- Holds a small camera that looks up through the top of a floor robot, and supports the cover lens above it.
- Datum: the optical axis; z = 0 lies 5.5 mm below the deck's underside.
- Deck: a 13.4 mm hole on the axis. Two bosses of 4.8 mm hang down to z = 2 at x = ±15, with pilots for ST2.2 screws driven from below.
- Camera: body 8.5 by 8.5 mm from z = -1 to 3, barrel 7.5 mm across up to z = 8.5. A flat cable leaves underneath.
- Cover lens: a flange of 13 mm, whose underside lies at z = 9.7.
- No stray light may reach the camera from the side.
- The camera's own weight acts, and at times a finger that presses on the cover lens, which lies open in the robot's top and rests on this part alone: take 30 N. 300,000 a year.

Position and darkness matter here, not strength. I mould it in black ABS. A finger's 30 N on the lens puts 15 N on each screw, 6.75 mm out from the collar. The plate is 14.5 mm wide at the collar's edge and 2 mm thick, so it bends at about 10.5 MPa, where ABS bears some 40.

A 2 mm plate with two ears meets the bosses at z = 2, and 2.5 mm holes pass the screws. The square pocket is 3 mm deep and takes the camera's body, so the camera can't turn; it is glued in from below, where its cable leaves. The pocket is 8.7 mm square, 0.1 mm more than the body on each side. At the body's own 8.5 mm there would be no play for tolerances or glue, and many cameras wouldn't go in. Above it a bore of about 8.3 mm clears the barrel by 0.4 mm all round.

The outside steps twice. A 16.5 mm collar ends 0.2 mm under the deck, so the bosses alone set the height. A 13 mm tube then goes through the 13.4 mm hole and ends at z = 9.7, where it carries the lens flange all round and shuts out side light.

The whole shape opens up and down, so the mould needs no slides.

The part in FreeCAD (millimetres):

```python
"""Camera holder."""

import math
import FreeCAD as App
import Part
from FreeCAD import Vector

WALL, THIN, DRAFT = 2.5, 2.0, 0.6
SMALL_CLEAR = 2.5
DECK = 76.0
DECK_UNDER = DECK - WALL
CAMERA_EARS = 15.0
DISH_Z = 80.1
CAMERA_Z = 68.0


def polar(r, angle, centre=(0, 0)):
    a = math.radians(angle)
    return Vector(centre[0] + r * math.cos(a), centre[1] + r * math.sin(a), 0)


def belt(*circles):
    """The outline drawn taut round circles (x, y, r), which are listed anticlockwise."""
    ways = [math.degrees(math.atan2(b[1] - a[1], b[0] - a[0]) - math.acos((a[2] - b[2]) / math.dist(a[:2], b[:2])))
            for a, b in zip(circles, circles[1:] + circles[:1])]
    edges = []
    for k, (x, y, r) in enumerate(circles):
        start, end, following = ways[k - 1], ways[k], circles[(k + 1) % len(circles)]
        middle = start + (end - start) % 360 / 2
        edges.append(Part.Arc(*(polar(r, a, (x, y)) for a in (start, middle, end))).toShape())
        edges.append(Part.LineSegment(polar(r, end, (x, y)), polar(following[2], end, following)).toShape())
    return Part.Face(Part.Wire(edges))


def drafted_disc(d, z0, z1):
    """A disc extruded from level z0 to z1; it narrows toward z1 by the draft."""
    height = z1 - z0
    return Part.makeCone(d / 2, d / 2 - height * math.tan(math.radians(DRAFT)), height, Vector(0, 0, z0))


ears = (CAMERA_EARS, 0), (-CAMERA_EARS, 0)
plate = belt((*ears[0], 3.8), (0, 0, 10), (*ears[1], 3.8), (0, 0, 10)).extrude(Vector(0, 0, THIN))
holder = plate.multiFuse([
    drafted_disc(16.5, THIN, DECK_UNDER - CAMERA_Z - 0.2),
    drafted_disc(13, DECK_UNDER - CAMERA_Z - 0.2, DISH_Z - 2.4 - CAMERA_Z),
]).removeSplitter()

holder = holder.cut(Part.makeBox(8.7, 8.7, 3, Vector(-4.35, -4.35, 0)))  # 0.1 round the camera's body, for tolerances and glue
holder = holder.cut(drafted_disc(8.4, 3, 10))
for x, y in ears:
    holder = holder.cut(Part.makeCylinder(SMALL_CLEAR / 2, THIN, Vector(x, y, 0)))

result = holder.removeSplitter()
Part.show(result)
```
